An endless belt lifts floating oil out of a coolant tank. It dips into the liquid, rises, and is wiped on both faces on its way down.

- Pulleys: drums of 38 and 32 mm, 362 mm apart between axes, with 28.6 mm between their flanges. The upper one turns at 30 rpm.
- A spring pushes the pulleys apart and puts 16 N in each run. It can yield by 20 mm, so the belt slips on from the side as a closed loop.
- Two rubber blades press on it; any step would tear them.
- Pick up at least 3 litres of oil an hour.
- Last 2,000 hours in water-based coolant and oil at up to 70 °C.
- 1,500 a year with new machines.

Bending round the small drum decides this part. In steel the stress is 190,000 × t / (0.91 × 32), or 326 MPa at 0.05 mm. The 0.91 is 1 − 0.3², since so wide and thin a strip can't curl crosswise on the drum. The pull adds only 16 / 1.27 mm² = 13 MPa. At 0.1 mm the bending would reach 652 MPa, which is hard on a welded seam.

Hard 301 strip is springy, keeps its length and doesn't swell in hot coolant. It is cut to length and laser welded end to end into a loop of 834 mm. Polishing dresses the seam flush for the wiping blades, and rounds the edges, which stay thin enough to call for gloves.

The width of 25.4 mm leaves 1.6 mm to each flange. At 3.6 m/min both faces bring up 10.9 m² an hour, so 3 litres need a film of 0.28 mm.

The loop passes 4.3 times a minute, so 2,000 hours are about 515,000 laps. Whether the seam lasts that long must be tested.

The part in build123d (millimetres):

```python
"""Belt."""

from math import asin, degrees
from build123d import *

BELT_W = 25.4
BELT_T = 0.05
HEAD_Z = 381
HEAD_DRUM = 38
TAIL_DRUM = 32
TAIL_FLANGE = 38
TAIL_Z = TAIL_FLANGE / 2
CENTRES = HEAD_Z - TAIL_Z
BELT_LEAN = degrees(asin((HEAD_DRUM - TAIL_DRUM) / 2 / CENTRES))

with BuildPart() as belt:
    with BuildSketch():
        for grow, mode in ((BELT_T, Mode.ADD), (0, Mode.SUBTRACT)):
            head, tail = Vector(HEAD_DRUM / 2 + grow, 0), Vector(TAIL_DRUM / 2 + grow, 0)
            top = [Vector(0, CENTRES) + head.rotate(Axis.Z, a) for a in (-BELT_LEAN, 90, 180 + BELT_LEAN)]
            bottom = [tail.rotate(Axis.Z, a) for a in (180 + BELT_LEAN, 270, -BELT_LEAN)]
            with BuildLine():
                ThreePointArc(*top)
                Line(top[-1], bottom[0])
                ThreePointArc(*bottom)
                Line(bottom[-1], top[0])
            make_face(mode=mode)
    extrude(amount=BELT_W / 2, both=True)

result = belt.part
```
